The back wall of our sand rover's lid is mostly windows. We need something behind them that stops sand and hides the inside, yet lets 2.4 GHz radio through, because a self-adhesive film antenna will be stuck to it in the largest window.

From the middle of the box, x right and z up: the wall is 175 mm long and flat inside from z −31.5 to z 32, where its bend begins. M3 screws cross it at x ±68, z 26.5 and −25. A notch open at the bottom runs from x −47.5 to −10.5 up to z −11.5, and from x −20 to 8 up to z −25.5; a switch, a jack and a tail pass there. Threaded blocks stand only 0.45 mm inside the wall. Five a year.

Radio rules out metal, and the 0.45 mm gap rules out anything thick. Black PET film of 0.2 mm leaves 0.25 mm for glue and for sliding the lid on. It is laser-cut, so the outline costs no die.

The sheet is 172 x 62.5 mm, from z −31 to 31.5. That keeps it 1.5 mm inside the wall's ends and 0.5 mm short of the bend, so it lies flat. One piece covers every window, which leaves no joints between them and gives the antenna a flat ground.

Four 3.4 mm holes pass the screws, and the wall's notch is repeated in the film at the same size. The corners are rounded by 1 mm.

The model, in CadQuery:

```python
"""Rear liner, drawn flat as seen from inside the box: x is the box's x, y is the box's z, and the face at z = 0 is glued to the wall."""

import cadquery as cq

BODY_H = 70
SHEET = 1.52
M3_CLEAR = 3.4
TOP_Z = BODY_H / 2
FLOOR_Z = SHEET - TOP_Z
COVER_SCREW_X = 68
UPPER_SCREW_Z = 26.5
LOWER_SCREW_Z = -25
TOP_WINDOW_R = 0.8
FILM = 0.2
LINER_L = 172
LINER_Z0 = -31
LINER_Z1 = 31.5
TAB_X = -30
PANEL_Z = -19
PANEL_NOTCH, NOTCH_PLAY = (37, 15), 1
TAIL_W = 14
TAIL_H = 7
SIGNS = (-1, 1)
COVER_SCREWS = [(s * COVER_SCREW_X, z) for z in (UPPER_SCREW_Z, LOWER_SCREW_Z) for s in SIGNS]


def rear_notch():
    """Open at the bottom, so that the rear wall slides down over switch, jack and tail."""
    panel_x0 = TAB_X + NOTCH_PLAY - PANEL_NOTCH[0] / 2
    panel_x1 = panel_x0 + PANEL_NOTCH[0]
    panel_top = PANEL_Z + PANEL_NOTCH[1] / 2
    tail_x1 = TAIL_W / 2 + NOTCH_PLAY
    tail_top = FLOOR_Z + TAIL_H + NOTCH_PLAY
    return (
        cq.Workplane("XY")
        .polyline([
            (panel_x0, -BODY_H),
            (panel_x0, panel_top),
            (panel_x1, panel_top),
            (panel_x1, tail_top),
            (tail_x1, tail_top),
            (tail_x1, -BODY_H),
        ])
        .close()
        .extrude(FILM)
        .edges("|Z")
        .fillet(TOP_WINDOW_R)
    )


def make_front_liner():
    return (
        cq.Workplane("XY")
        .center(0, (LINER_Z0 + LINER_Z1) / 2)
        .rect(LINER_L, LINER_Z1 - LINER_Z0)
        .extrude(FILM)
        .edges("|Z")
        .fillet(1)
        .faces(">Z")
        .workplane(origin=(0, 0, 0))
        .pushPoints(COVER_SCREWS)
        .hole(M3_CLEAR)
    )


result = make_front_liner().cut(rear_notch())
```
